This end plate joins a 90 mm motor to its machine and carries the front bearing. Depths run back from the mounting face.

- **Machine:** 90 mm square face, 83 mm socket 2.5 deep, four M6 holes on a 104 circle.
- **On the axis:** a 15 x 25 x 5 seal, flush with the face; a 35 x 11 bearing from 7.5 to 18.5 deep, with a 35 x 1.5 retaining ring behind it. A 15 x 1 ring on the shaft, 6.5 to 7.5 deep, goes in from the front and turns with the shaft; its eyes reach 10.7 from the axis, and 11.3 while it is spread over the shaft to go in.
- **Body tube:** 90 outside, butting at 7.5 deep. Its mouth is 87 H7, 4.5 long, and the bore behind that is 83. A 6 mm notch runs 7 in from the tube's end, centred 40 from the axis and, seen from the machine, 45° anticlockwise from the bolt line. The notch must set the angle.
- **Two M5 bolts:** from behind, 34.5 from the axis, tips 8.2 deep, 2 kN each.
- **Coil ends, with their balancing putty:** 27 deep.

The bearing brings 700 N sideways or 670 N rearwards. Dust must stay out. 12,000 a year; our dies have no slides.

At 12,000 a year a die casting in A380 pays, and every boss and rib draws along the axis. Turning then gives the pilot, the 86.92 mm spigot, and the bearing and seal bores.

The plate is 7.5 mm thick at the M6 holes. Inside the pilot it thins to a 3 mm web, dished 2 mm below the face, with four light ribs to carry the bearing load outwards. The bearing boss is 42 mm across and 23 deep, which leaves 2.4 mm of full bore behind the ring groove and stays 4 mm off the putty on the coils. The rearward 670 N on 113 mm² of groove is only 6 MPa.

The bolt bosses reach 17 deep, so each M5 has about 8 mm of full thread. The holes are blind, with about 2 mm of metal over the drill point, so dust has no way in. Ribs 4 mm wide and 10 high tie these bosses to the bearing boss. A 5.7 mm lug on the spigot enters the tube's notch.

The model, in build123d:

```python
"""Front flange."""

import functools
from math import cos, radians, sin, tan
from build123d import *

FRAME = 90
CHAMFER = 0.5
STOCK = 0.5  # machining stock on the castings
DRAFT = 3  # on the spigot, the ribs and the lug's post
RIB_T = 2.5
FLANGE_T = 7.5
REGISTER_D = 87
SPIGOT_D, SPIGOT_L, SPIGOT_BORE = REGISTER_D - 0.08, 4, 83.5
FRONT_NOTCH_D = 6
NOTCH_REACH = 43
LUG_ANGLE, LUG_H, LUG_PLAY, LUG_DRAFT = 225, 2.5, 0.3, 2
BOLT_R = 34.5
BOLT_D = 5
BOLT_PITCH = 0.8
FLANGE_CORNER, FLANGE_DRAFT = 8, 2
FLANGE_EDGE = 0.4  # breaks the edges that a hand meets: cast on the mounting side, milled on the back
FIXING_PCD, FIXING_D = 104, 6.5  # for M6 bolts
PILOT_D, PILOT_H, PILOT_BORE = 83, 2, 75
DISH, WEB_T, NOSE_D = 2, 3, 40
FRONT_BEARING = (15, 21.4, 35, 11)  # 6202
FRONT_SEAT, FRONT_RELIEF_D, FRONT_RELIEF_L = 7.5, 30, 1.5  # behind the mounting face
FRONT_BOSS_D, FRONT_BOSS_L = 42, 23
SEAL_D, SEAL_L, SEAL_STOP_D = 25, 5, 23
BORE_RING_D = 37
BORE_RING_T = 1.5
RING_PLAY = 0.1
BOLT_BOSS_D, BOLT_BOSS_L, BOLT_TAP_L, BOLT_DRILL_L = 10, 17, 10.2, 11.6
FLANGE_RIBS, FLANGE_RIB_H, FLANGE_FILLET = 6, 5, 0.6
BOLT_RIB_T, BOLT_RIB_H, BOLT_TIE_W = 4, 10, 6
UP = (Align.CENTER, Align.CENTER, Align.MIN)


def slope(angle):
    return tan(radians(angle))


def polar(r, angle, z=0):
    return Vector(r * cos(radians(angle)), r * sin(radians(angle)), z)


def half_section(*points):
    """A closed (radius, z) outline, ready to revolve about Z."""
    with BuildSketch(Plane.XZ) as section:
        Polygon(*points, align=None)
    return section.sketch


def level(edges, z):
    """The edges that lie wholly at height z."""
    return [e for e in edges if all(abs((e @ t).Z - z) < 1e-4 for t in (0, 0.3, 0.6, 1))]


def off_axis(edge):
    return Vector((edge @ 0.5).X, (edge @ 0.5).Y).length


def inside_corners(part):
    """The sharp edges of a part at which its faces meet in a hollow."""
    found, sides = [], {}
    for face in part.faces():
        for edge in face.edges():
            sides.setdefault(edge, []).append(face)
    for edge, faces in sides.items():
        if len(faces) == 2:
            a, b = (f.normal_at(edge @ 0.5) for f in faces)
            if a.dot(b) < 0.99 and part.is_inside(edge @ 0.5 + (a - b).normalized() * 0.05):
                found.append(edge)
    return found


def notch_centre(d, z=0):
    return polar(NOTCH_REACH - d / 2, LUG_ANGLE, z)


def spigot_lead(mouth, way):
    """The cast lead-in at a spigot's end, which points along Z by way."""
    stock = STOCK - (SPIGOT_L - 2 * CHAMFER) * slope(DRAFT)
    return (SPIGOT_D / 2 + stock, mouth - way * (CHAMFER + stock)), (SPIGOT_D / 2 - CHAMFER, mouth)


def lug(notch_d):
    """The tip that stands on a spigot's end."""
    r = (notch_d - LUG_PLAY) / 2
    with BuildPart() as tip:
        Cone(r, r - LUG_H * slope(LUG_DRAFT), LUG_H, align=UP)
        chamfer(level(tip.edges(), LUG_H), CHAMFER)
    return tip.part


def tapped_hole(d, pitch, thread_l, drill_l):
    """A blind, countersunk hole along +Z."""
    tap_drill = d - pitch
    with BuildPart() as hole:
        Cylinder(d / 2, thread_l, align=UP)
        Cylinder(tap_drill / 2, drill_l, align=UP)
        Cone(d / 2 + CHAMFER, 0, d / 2 + CHAMFER, align=UP)
        with Locations((0, 0, drill_l)):
            Cone(tap_drill / 2, 0, tap_drill / 2 / slope(59), align=UP)
    return hole.part


@functools.cache
def flange_casting():
    """The front flange as it leaves the die; its mounting face is z = 0, and the parting lies on its back."""
    parting, mouth, web = -FLANGE_T - STOCK, -FLANGE_T - SPIGOT_L, -DISH - WEB_T
    spigot, pilot, lean = SPIGOT_D / 2 + STOCK, PILOT_D / 2 + STOCK, slope(2 * DRAFT)
    seat, stop, edge = FRONT_BEARING[2] / 2 - STOCK / 2, SEAL_STOP_D / 2 - STOCK, STOCK + FLANGE_EDGE
    with BuildPart() as casting:
        with BuildSketch(Plane.XY.offset(parting)):
            RectangleRounded(FRAME, FRAME, FLANGE_CORNER)
            Circle(PILOT_D / 2 - 1, mode=Mode.SUBTRACT)
        extrude(amount=FLANGE_T + 2 * STOCK, taper=FLANGE_DRAFT)
        chamfer(casting.faces().sort_by(Axis.Z)[-1].outer_wire().edges(), edge)
        # Pilot ring, dished web and spigot
        revolve(half_section((0, STOCK), (NOSE_D / 2 - edge, STOCK), (NOSE_D / 2, -FLANGE_EDGE), (NOSE_D / 2 + DISH * lean, -DISH),
                             (PILOT_BORE / 2 - 2 * DISH * lean, -DISH), (PILOT_BORE / 2, PILOT_H - FLANGE_EDGE),
                             (PILOT_BORE / 2 + edge, PILOT_H + STOCK), (pilot - PILOT_H * lean, PILOT_H + STOCK), (pilot, STOCK),
                             (spigot, parting), *spigot_lead(mouth, -1), (SPIGOT_BORE / 2, mouth),
                             (SPIGOT_BORE / 2 - (web - mouth) * slope(DRAFT), web), (0, web)), Axis.Z)
        revolve(half_section((0, mouth), (SPIGOT_BORE / 2, mouth), (SPIGOT_BORE / 2 - (web - mouth) * slope(DRAFT), web), (0, web)), Axis.Z, mode=Mode.SUBTRACT)
        # Bearing boss
        with BuildSketch(Plane.XY.offset(-FRONT_BOSS_L)):
            Circle(FRONT_BOSS_D / 2)
        extrude(amount=FRONT_BOSS_L + web, taper=-FLANGE_DRAFT)
        # Bolt bosses
        with BuildSketch(Plane.XY.offset(-BOLT_BOSS_L)):
            with PolarLocations(BOLT_R, 2):
                Circle(BOLT_BOSS_D / 2)
        extrude(amount=BOLT_BOSS_L + web, taper=-FLANGE_DRAFT)
        # Ribs, and wide ties from the bolt bosses to the spigot
        inner, outer = FRONT_BOSS_D / 2 - 1, SPIGOT_BORE / 2 + 0.3
        with BuildSketch(Plane.XY.offset(web - FLANGE_RIB_H)):
            with PolarLocations((inner + outer) / 2, FLANGE_RIBS):
                Rectangle(outer - inner, RIB_T)
            with PolarLocations((BOLT_R + outer) / 2, 2):
                Rectangle(outer - BOLT_R, BOLT_TIE_W)
        extrude(amount=FLANGE_RIB_H, taper=-DRAFT)
        # Deep ribs, which pass the bolts' pull to the bearing boss
        with BuildSketch(Plane.XY.offset(web - BOLT_RIB_H)):
            Rectangle(2 * BOLT_R, BOLT_RIB_T)
        extrude(amount=BOLT_RIB_H, taper=-DRAFT)
        # Post inside the spigot, and the lug on it
        with BuildSketch(Plane.XY.offset(mouth)):
            with Locations(notch_centre(FRONT_NOTCH_D)):
                Circle((FRONT_NOTCH_D - LUG_PLAY) / 2)
        extrude(amount=web - mouth, taper=-DRAFT)
        fillet(inside_corners(casting.part), FLANGE_FILLET)
        with Locations(Plane(notch_centre(FRONT_NOTCH_D, mouth), z_dir=(0, 0, -1))):
            add(lug(FRONT_NOTCH_D))
        # Cored bores, which meet at the seal's stop
        relief, floor = FRONT_RELIEF_D / 2 - STOCK, -FRONT_SEAT - STOCK
        revolve(half_section((0, -FRONT_BOSS_L), (seat, -FRONT_BOSS_L), (seat - (FRONT_BOSS_L + floor) * slope(2.5), floor),
                             (relief, floor), (relief - FRONT_RELIEF_L * lean, floor + FRONT_RELIEF_L),
                             (stop + 0.2, floor + FRONT_RELIEF_L), (stop, -SEAL_L), (SEAL_D / 2 - 2 * STOCK, -SEAL_L + STOCK),
                             (SEAL_D / 2 - STOCK, STOCK), (0, STOCK)), Axis.Z, mode=Mode.SUBTRACT)
    return casting.part


end, seat, c = -FLANGE_T - SPIGOT_L, FRONT_BEARING[2] / 2, CHAMFER
groove = -FRONT_SEAT - FRONT_BEARING[3]
with BuildPart() as flange:
    add(flange_casting())
    # Mounting face, pilot (83, 0/-0.03) and nose
    between = (NOSE_D + PILOT_BORE) / 4
    revolve(half_section((FRAME, 0), (PILOT_D / 2, 0), (PILOT_D / 2, PILOT_H - c), (PILOT_D / 2 - c, PILOT_H), (between, PILOT_H),
                         (between, 0), (0, 0), (0, 2 * PILOT_H), (FRAME, 2 * PILOT_H)), Axis.Z, mode=Mode.SUBTRACT)
    # Back face and spigot
    revolve(half_section((FRAME, -FLANGE_T), (SPIGOT_D / 2, -FLANGE_T), (SPIGOT_D / 2, end), (FRAME, end)), Axis.Z, mode=Mode.SUBTRACT)
    chamfer([e for e in level(flange.edges(), -FLANGE_T) if off_axis(e) > REGISTER_D / 2], FLANGE_EDGE)
    # Bearing seat (35 H7) with its ring groove, relief, and seal bore (25 H8)
    revolve(half_section((0, -FRONT_BOSS_L), (seat + c, -FRONT_BOSS_L), (seat, c - FRONT_BOSS_L),
                         (seat, groove - BORE_RING_T - RING_PLAY), (BORE_RING_D / 2, groove - BORE_RING_T - RING_PLAY),
                         (BORE_RING_D / 2, groove), (seat, groove), (seat, -FRONT_SEAT), (FRONT_RELIEF_D / 2, -FRONT_SEAT),
                         (FRONT_RELIEF_D / 2, FRONT_RELIEF_L - FRONT_SEAT), (SEAL_STOP_D / 2, FRONT_RELIEF_L - FRONT_SEAT),
                         (SEAL_STOP_D / 2, -SEAL_L), (SEAL_D / 2, -SEAL_L), (SEAL_D / 2, -c), (SEAL_D / 2 + c, 0), (0, 0)),
            Axis.Z, mode=Mode.SUBTRACT)
    # Fixing holes, broken at both mouths
    with PolarLocations(FIXING_PCD / 2, 4, start_angle=45):
        Cylinder(FIXING_D / 2, 3 * FLANGE_T, mode=Mode.SUBTRACT)
        with Locations(Plane.YX, Plane.XY.offset(-FLANGE_T)):
            Cone(FIXING_D / 2 + FLANGE_EDGE, 0, FIXING_D / 2 + FLANGE_EDGE, align=UP, mode=Mode.SUBTRACT)
    # Blind M5 holes for the through bolts
    with Locations((0, 0, -BOLT_BOSS_L)), PolarLocations(BOLT_R, 2):
        add(tapped_hole(BOLT_D, BOLT_PITCH, BOLT_TAP_L, BOLT_DRILL_L), mode=Mode.SUBTRACT)

result = flange.part
```
